- Keeps rain out of an electronics bay under a screwed lid on an outdoor robot.
- Datum: x from the middle, y forward of the rear axle.
- Seat: flat metal to x ±173. A wall stands at y −35, and the flat ends at y 179, where the sheet bends down.
- Opening in the seat: x ±144, y −16 to 160.
- Gap between seat and lid: 2 mm, held by spacer washers 10 mm in diameter at every screw.
- Screws: x ±154 at y −10, 72 and 154; x ±52 at y −25 and 170.
- The lid is opened for fuses and must seal again.
- A welded joint in the seat, dressed flat, runs at x ±169.
- 25 a year.

Thin sheet between screws is never quite flat, so the seal has to be soft and take up some height. Closed-cell foam 3 mm thick, squeezed to 2 mm, gives up a third of its height. The spacers set that squeeze, so a hard-turned screw can't crush it.

I cut it as one closed ring, because a strip would leave a joint to leak. It runs out to x ±171, across the welded joint, and from y −34 to 179, where the flat ends. Its window matches the opening.

The spacers pass through 10.2 mm holes. The narrowest foam left beside a hole is 3.9 mm, and it goes all the way round, so water coming down a screw can't spread along the seat into the opening. Glued to the seat, it stays put when the lid comes off.

The model, in OpenSCAD:

```openscad
// Bay gasket.

$fn = 96;

SIDES = [-1, 1];

// Each point and its image on the other side.
function both(points) = [for (p = points, s = SIDES) [s * p[0], p[1]]];

HULL_X = 173;
DECK_T = 3;
BRIDGE_Y = -35;
BAY_Y = 185;
GASKET_T = 3;
OPENING_X = 144;
BAY_OPENING = [-16, 160];
BAY_SCREWS = both([[154, -10], [154, 72], [154, 154], [52, -25], [52, 170]]);

rear = BRIDGE_Y + 1;
front = BAY_Y - 2 * DECK_T;

// A rectangle with round corners.
module pad(u0, u1, v0, v1, r) {
    translate([u0 + r, v0 + r])
        offset(r = r)
            square([u1 - u0 - 2 * r, v1 - v0 - 2 * r]);
}

module holes(d, points) {
    for (p = points)
        translate(p)
            circle(d = d);
}

linear_extrude(height = GASKET_T)
    difference() {
        pad(2 - HULL_X, HULL_X - 2, rear, front, 2);
        pad(-OPENING_X, OPENING_X, BAY_OPENING[0], BAY_OPENING[1], 8);
        holes(10.2, BAY_SCREWS);
    }
```
